- One of two jaws that grip a round cable, 10 to 14 mm, from opposite sides above a cable gland.
- Datum: the point on the cable's axis level with the screws.
- Two posts guide the jaw. Their inner faces are 16.6 mm apart, and their end faces stand 8.7 mm from the axis.
- Two screws draw the jaw toward the posts. They are 21.4 mm apart, 2.5 x 12 mm, with heads 5 mm wide and 2.1 mm high. They need 5 mm of depth in the posts when open, and may never go deeper than 8.7 mm.
- The gland's top face lies 5.9 mm below the screws. It belongs to the gland's cap, whose hexagon is 27 mm across flats and 29.9 mm across its blunted corners, with one corner in line with the jaw's middle.
- The open jaw must stay within a 50 mm circle round the axis, and the shut one on its own side of the axis.
- Even a 10 mm cable must stop the jaw before the posts do.
- Loads: 420 N from each screw; 50 N along the cable.
- Outdoors, -40 to +100 °C. 400,000 a year.

Screw length settles the ears. At 3.5 mm thick, with 3.4 mm of travel, they leave 5.1 mm of screw in the post when open and 8.5 mm when shut.

The bed has a radius of 7.15 mm, so it clears a 14 mm cable when open. Shut, its middle is 3.75 mm from the axis, well inside a 10 mm cable's radius. A tongue 16.2 mm wide slides between the posts and stops 0.2 mm short of the axis. Two grooves, 1.6 mm wide, let the jacket key in and core out the thick middle.

Each screw bends its ear with about 420 x 2.6 / (9.2 x 3.5² / 6) = 58 MPa, hence 30 % glass-filled PA6. The counterbores are 6 mm wide with 0.4 mm rounded corners, which leaves 5.2 mm of flat for the 5 mm head.

It is injection moulded in two plates that open along the screws, so holes, grooves and counterbores need no slides. The faceted back stays within 41 mm across when open.

CAD program (build123d, mm):

```python
"""Front jaw."""

from math import radians, tan
from build123d import *

DRAFT = 0.5
SPANNER = 27
CAP_CORNERS = 29.9
CORNER_DROP = 0.3
POST_INSIDE = 8.3
POST_L = 17.4
JAW_H = 9.2
SCREW_SPACING = 21.4
COUNTERBORE_D = 6
JAW_OPEN, JAW_TRAVEL = 14.3, 3.4  # the jaws close from 14.3 to 7.5, so that every cable stops them short of the posts
JAW_FACE = POST_L / 2 + JAW_TRAVEL
NOSE_PROUD = 2  # of the cap's hexagon, with the jaw shut
JAW_NOSE = CAP_CORNERS / 2 + NOSE_PROUD + JAW_TRAVEL
BACK_FLATS, BACK_CORNERS, BACK_SIDES = 39.3, 41, 9  # the jaw's back is two facets of this polygon
EAR_T, EAR_ROUND, HOLE_D = 3.5, 0.4, 2.7
TONGUE_PLAY, TONGUE_DRAFT, BED_ROUND = 0.2, 1, 0.8
TONGUE_L = POST_L / 2 - TONGUE_PLAY
GROOVE_L, GROOVE_W, GROOVE_DEPTH, GROOVE_PITCH, GROOVE_DRAFT = 10.6, 1.6, 13, 3.2, 1


def taper(height, angle=DRAFT):
    return height * tan(radians(angle))


def faceted_band(flats, corners, height, lower=0, upper=0, rotation=0, draft=0, sides=6):
    """A ring of flats, widest at the top, with blunted corners that are bevelled by lower and upper."""
    face = flats / 2 + 0.1
    with BuildPart() as band:
        with BuildSketch(Plane.XZ):
            Polygon((0, 0), (face, 0), (corners / 2 - taper(height, draft), lower), (corners / 2, height - upper),
                    (face, height), (0, height), align=None)
        revolve(axis=Axis.Z)
        with BuildSketch(Plane.XY.offset(height)):
            RegularPolygon(flats / 2, sides, major_radius=False, rotation=rotation)
        extrude(amount=-height, taper=draft, mode=Mode.INTERSECT)
    return band.part


def jaw_blank():
    """The jaw on the -y side, open. Its nose is in line with a corner of the cap's hexagon."""
    with BuildPart() as blank:
        with Locations((0, BACK_CORNERS / 2 - JAW_NOSE, -JAW_H / 2)):
            add(faceted_band(BACK_FLATS, BACK_CORNERS, JAW_H, upper=CORNER_DROP, rotation=-90, sides=BACK_SIDES))
        with BuildSketch(Plane.XZ.offset(JAW_FACE)):
            Rectangle(SPANNER, JAW_H)
        extrude(amount=JAW_NOSE, taper=DRAFT, mode=Mode.INTERSECT)
        with BuildSketch(Plane.XZ.offset(JAW_FACE)):  # a tongue slides between the posts and wraps the cable
            Rectangle(2 * (POST_INSIDE - TONGUE_PLAY), JAW_H)
        extrude(amount=-TONGUE_L, taper=TONGUE_DRAFT)
        with Locations(Plane.XZ), GridLocations(SCREW_SPACING, 0, 2, 1):
            Hole(HOLE_D / 2)
    return blank.part


def cable_bed():
    """The jaw's hollow, with rounded mouths: two grooves core it out, and the jacket keys into them."""
    with BuildPart() as bed:
        with BuildSketch(Plane.XZ):
            Rectangle(JAW_OPEN / 2 + BED_ROUND, JAW_H, align=(Align.MIN, Align.CENTER))
            with Locations((JAW_OPEN, 0)):
                RectangleRounded(JAW_OPEN, JAW_H, BED_ROUND, mode=Mode.SUBTRACT)
        revolve(axis=Axis.Z)
        with BuildSketch(Plane.XZ.offset(JAW_FACE - TONGUE_L)):
            with GridLocations(0, GROOVE_PITCH, 1, 2):
                RectangleRounded(GROOVE_L, GROOVE_W, GROOVE_W / 3)
        extrude(amount=GROOVE_DEPTH, taper=GROOVE_DRAFT)
    return bed.part


def counterbores():
    with BuildPart() as bores:
        with BuildSketch(Plane.XZ.offset(JAW_FACE + EAR_T)):
            with GridLocations(SCREW_SPACING, 0, 2, 1):
                Circle(COUNTERBORE_D / 2)
        extrude(amount=COUNTERBORE_D, taper=-2 * DRAFT)
        fillet(bores.edges().group_by(Axis.Y)[-1], EAR_ROUND)
    return bores.part


with BuildPart() as jaw:
    add(jaw_blank())
    add(cable_bed(), mode=Mode.SUBTRACT)
    add(counterbores(), mode=Mode.SUBTRACT)

result = jaw.part
```
